- Closes the top of a mixer's drum, keeps fingers off a spinning counterweight, and holds the foam carousel down. The carousel must still pull off over it by hand, with some 35 to 75 N.
- Datum: the drum's axis and top rim, z up.
- Drum: 123.2 across outside, bore 118.8 at the rim.
- Carousel: bore 123, top face at -0.5.
- Two separate catches, at 0° and 180°, hold the cap to the drum. Each is 11 wide. Its head lies from radius 46 to 62, with its underside sloping from +8 to +5.3. Its leg, 2 thick with the outer face at radius 59.1 and a barb of 1.3, goes down into the drum.
- The counterweight's screw ends at -24.
- Up to 30 of height is free above the rim.
- Orbits at up to 2,000 rpm; wiped with soap and ethanol. 2,000 a year.

The cap has to let foam pass and yet keep it down, so it holds at two places only. It is a shallow dome in ABS, injection moulded with 2.8 mm walls and rising 13 mm, which sheds liquid.

Two lugs, 20 mm wide and at 90° to the catches, reach radius 66.5. That is 5 mm beyond the carousel's bore. A full rim of that radius would have to stretch the whole bore at once. Under each lug a ramp runs 7 mm down along the drum. It presses the foam onto its seat, and when the carousel is pulled it spreads the bore outward past the lug instead of catching it.

Four ribs reach 4 mm into the drum with about 0.2 mm of play and centre the cap. Their corners are chamfered to lead in. Sloping seats 11.2 mm wide take the heads of the catches, and slots of 3.6 x 11.2 mm let legs and barbs through.

CAD program (CadQuery, mm):

```python
"""Hub cap. It guards the counterweight and stays on when the carousel is changed. For service the barbs are pressed in through the bare drum's windows.

Here z = 0 is the bench that the mixer stands on; the drum's top rim lies at DRUM_Z = 158.5."""

import math
import cadquery as cq

FAR = 600


def lean(height, degrees):
    return height * math.tan(math.radians(degrees))


WALL, DRAFT, EDGE_R = 3, 1, 2
TOWER_Z = 75
POST_H = 25
PLATE_T = 8
PLATE_Z = TOWER_Z + POST_H
WEB_Z = PLATE_Z + PLATE_T
DRUM_R = 62
HUB_DRAFT = 0.5
FOAM_Z, FOAM_H = WEB_Z + WALL, 47  # firm cross-linked PE foam of 70 kg/m3
DRUM_Z = FOAM_Z + FOAM_H + 0.5
DRUM_BORE = DRUM_R - WALL + lean(DRUM_Z - FOAM_Z, HUB_DRAFT)
CAP_TOP, CAP_DOME_R, CAP_WALL, LUG_R, LUG_W = 171.5, 350, 2.8, 66.5, 20
LUG_RAMP = 7  # presses the carousel onto the flange, and leads its bore over the lugs when it is pulled off
CATCH_X = 46
CATCH_W = 11
CATCH_T = 2
CATCH_LEG_X = 59.1
CATCH_BARB = 1.3
CATCH_SEAT = [(CATCH_X, 166.5), (DRUM_R, 163.8)]


def block(x0, y0, x1, y1, draft, z0, z1):
    width, depth = x1 - x0, y1 - y0
    inset = 2 * lean(z1 - z0, draft)
    return (
        cq.Workplane("XY", origin=((x0 + x1) / 2, (y0 + y1) / 2, z0))
        .rect(width, depth)
        .workplane(offset=z1 - z0)
        .rect(width - inset, depth - inset)
        .loft(ruled=True)
    )


def dome(r, inset):
    edge_r = 0.8 if inset else EDGE_R
    dome_r, dome_z = CAP_DOME_R - inset, CAP_TOP - CAP_DOME_R
    c, s = math.cos(math.radians(DRAFT)), math.sin(math.radians(DRAFT))

    # centre of the edge's rounding, seen from the dome's centre
    across = (r - inset) * c + (DRUM_Z - dome_z) * s - edge_r
    along = math.sqrt((dome_r - edge_r) ** 2 - across**2)
    x, z = across * c - along * s, across * s + along * c
    k = dome_r / (dome_r - edge_r)

    return (
        cq.Workplane("XZ")
        .moveTo(0, DRUM_Z)
        .lineTo(r - inset, DRUM_Z)
        .lineTo(x + edge_r * c, dome_z + z + edge_r * s)
        .tangentArcPoint((x * k, dome_z + z * k), relative=False)
        .tangentArcPoint((0, CAP_TOP - inset), relative=False)
        .close()
        .revolve(360, (0, 0, 0), (0, 1, 0))
    )


def cap_body(inset):
    lugs = block(inset - LUG_W / 2, -FAR / 2, LUG_W / 2 - inset, FAR / 2, DRAFT, DRUM_Z - 1, CAP_TOP + 1)
    return dome(DRUM_R, inset).union(dome(DRUM_R + inset if inset else LUG_R, inset).intersect(lugs))


def catch_seats(grown, depth):
    """What lies over the two catches' seats, lowered by depth."""
    (x0, z0), (x1, z1) = CATCH_SEAT
    return (
        cq.Workplane("XZ")
        .polyline([
            (x0 - grown, z0 - depth),
            (x1 + 0.5, z1 - depth),
            (x1 + 0.5, CAP_TOP),
            (x0 - grown - 0.1, CAP_TOP),
        ])
        .close()
        .extrude(CATCH_W / 2 + grown, both=True)
        .mirror("YZ", union=True)
    )


def cap_room():
    return cap_body(CAP_WALL).cut(catch_seats(1.8, 1.8))


def lug_ramps():
    tip, half = DRUM_Z - LUG_RAMP, LUG_W / 2 - 1.3
    return (
        cq.Workplane("XZ")
        .polyline([(DRUM_R, DRUM_Z), (DRUM_R + 0.1, tip), (DRUM_R + 1, tip), (LUG_R, DRUM_Z)])
        .close()
        .revolve(360, (0, 0, 0), (0, 1, 0))
        .intersect(block(-half, -FAR / 2, half, FAR / 2, -10, tip, DRUM_Z))
    )


rib = (
    block(DRUM_BORE - 7, -0.7, DRUM_BORE - 0.2, 0.7, -0.5, DRUM_Z - 4, DRUM_Z + 7)
    .edges("<Z")
    .edges(">X")
    .chamfer(1.5)
)
cap = cap_body(0).cut(cap_room()).union(lug_ramps())
for angle in (45, 135, 225, 315):  # ribs that centre it in the drum
    cap = cap.union(rib.rotate((0, 0, 0), (0, 0, 1), angle))
cap = cap.cut(catch_seats(0.1, 0))
cap = cap.cut(
    cq.Workplane("XY", origin=(0, 0, DRUM_Z))
    .rarray(2 * CATCH_LEG_X + CATCH_BARB - CATCH_T, 1, 2, 1)
    .box(CATCH_T + CATCH_BARB + 0.3, CATCH_W + 0.2, 10, centered=(True, True, False))
)

result = cap
```
